Closing the chassis of an indoor delivery robot, this plate carries its lidar, its moulded covers and the deck, its lowest shelf, with up to 10 kg on it, and lies on two 6 mm bridge plates that reach inward to x ±106 (x across, y forward negative, from the middle of the drive axle). Standing up from the bridges are screw heads of 10 mm at (±120, ±75) and 13.6 mm at (±190, ±108), and 10 mm holes in the bridges at (±155, ±70) leave room for nuts under this plate; the arch's feet are screwed through it into them with M6 at x ±150 and ±188, y ±22, and cables tied at x ±115 must stay reachable. A 140 x 130 mm battery and its 186 x 80 mm strap must lift out through the middle; covers fix from above with M4 at (±155, ±70) and (±155, ±160), and the deck's four legs at (±90, ±100), where no hand reaches below, a sensor bracket likewise at (±30, -108), and a 76 mm lidar at (0, -160) with M3 screws 40 mm square and a cable beneath. An aerial with a 6 mm stud at (0, -90) needs a metal ground, a 14 mm grommet sits at (-24, -86), the room is 432 x 460 mm but only 409 mm wide within y ±32, where the feet bend down past the plate, and we build 1,500 a year.

The arch's load passes straight through this plate into the bridges below, so it only has to carry covers, sensors and the deck. Flat S235 sheet, 3 mm thick, laser cut to 408 x 452 mm, is enough, and steel gives the aerial its ground. Even with the deck's 100 N on two of its legs, and the plate borne only at x ±190, a strip 50 mm wide bends at 50 N x 100 mm / 75 mm³ = 67 MPa, against a yield of 235.

The hatch is 244 x 140 mm. That leaves 5 mm before and behind the battery, lets the strap through, and uncovers the cable ties at x ±115.

Fourteen M4 clinch nuts are pressed in from below, twelve for the covers and the deck and two for the sensor bracket, so their screws go in from above with nothing to hold underneath. Holes of 11 and 15 mm clear the bridges' screw heads, and the plate lies flat on them. The lidar's cable drops through a 28 mm hole. Zinc plating comes before the nuts.

CAD program (CadQuery, mm):

```python
"""Top plate."""

import math
import cadquery as cq

BASE_BOW = 850
SHELL_SCREWS = [(x, y) for x in (-155, 155) for y in (-70, -160)]
DECK_SCREWS = [(x, y) for x in (-90, 90) for y in (-100, 100)]
POST_SCREW_Y = 22
FOOT_SCREW_X = (150, 188)
FLOOR_HALF_W = 204
TOP_T = 3
TOP = (FLOOR_HALF_W, 226, 85)
HATCH = (244, 140, 20)
TRACK = 380
ROD_Y = 108
PILLAR_X = 120
PILLAR_Y = 75
LIDAR_Y = -160
LIDAR_SCREWS = (40, 40)
LIDAR_HOLE = 28
ARM_SCREW = (30, -108)
GROMMET, GROMMET_AT = (17, 14, 11, 15), (-24, -86)  # flange, hole, bore, barb
AERIAL_Y = -90
CLEAR = {2: 2.4, 3: 3.4, 3.5: 4, 4: 4.5, 5: 5.5, 6: 6.6}
CLINCH = {3: (4.2, 6.3, 1.5), 4: (5.4, 7.9, 2), 6: (8.7, 11, 4)}  # hole in the sheet, body, height
SIDES = (-1, 1)


def grid(across, along):
    return [(i * across / 2, j * along / 2) for i in SIDES for j in SIDES]


def plan(half_w, half_l, corner, inset=0, bow=BASE_BOW):
    """Straight sides, bowed ends and round corners."""
    w, l, r, bow = half_w - inset, half_l - inset, corner - inset, bow - inset
    a = math.asin((w - r) / (bow - r))
    x, y, side = bow * math.sin(a), l - bow * (1 - math.cos(a)), l - bow + (bow - r) * math.cos(a)
    outline = cq.Workplane("XY").moveTo(-w, side)
    for s in SIDES:
        outline = (
            outline.lineTo(s * w, s * side)
            .tangentArcPoint((s * x, s * y), relative=False)
            .threePointArc((0, s * l), (-s * x, s * y))
            .tangentArcPoint((-s * w, s * side), relative=False)
        )
    return outline.close()


RODS = grid(TRACK, 2 * ROD_Y)
PILLARS = grid(2 * PILLAR_X, 2 * PILLAR_Y)
TOP_NUTS = DECK_SCREWS + [(x, s * y) for s in SIDES for x, y in SHELL_SCREWS]
ARM_SCREWS = [(s * ARM_SCREW[0], ARM_SCREW[1]) for s in SIDES]
FOOT_SCREWS = [(x, s * POST_SCREW_Y) for x in FOOT_SCREW_X for s in SIDES]

# with the deck off, strap and battery lift out here
hatch = cq.Workplane("XY").rect(HATCH[0], HATCH[1]).extrude(TOP_T).edges("|Z").fillet(HATCH[2])

plate = (
    plan(*TOP)
    .extrude(TOP_T)
    .cut(hatch)
    .faces(">Z")
    .workplane(origin=(0, 0, 0))
    .pushPoints(RODS)
    .hole(15)  # room for the bridges' screw heads
    .pushPoints(PILLARS)
    .hole(11)
    .pushPoints([(s * x, y) for s in SIDES for x, y in FOOT_SCREWS])
    .hole(CLEAR[6])
    .pushPoints(TOP_NUTS + ARM_SCREWS)
    .hole(CLINCH[4][0])
    .pushPoints([(x, LIDAR_Y + y) for x, y in grid(*LIDAR_SCREWS)])
    .hole(CLEAR[3])
    .pushPoints([(0, LIDAR_Y)])
    .hole(LIDAR_HOLE)
    .pushPoints([(0, AERIAL_Y)])
    .hole(CLEAR[6])
    .pushPoints([GROMMET_AT])
    .hole(GROMMET[1])
)

result = plate
```
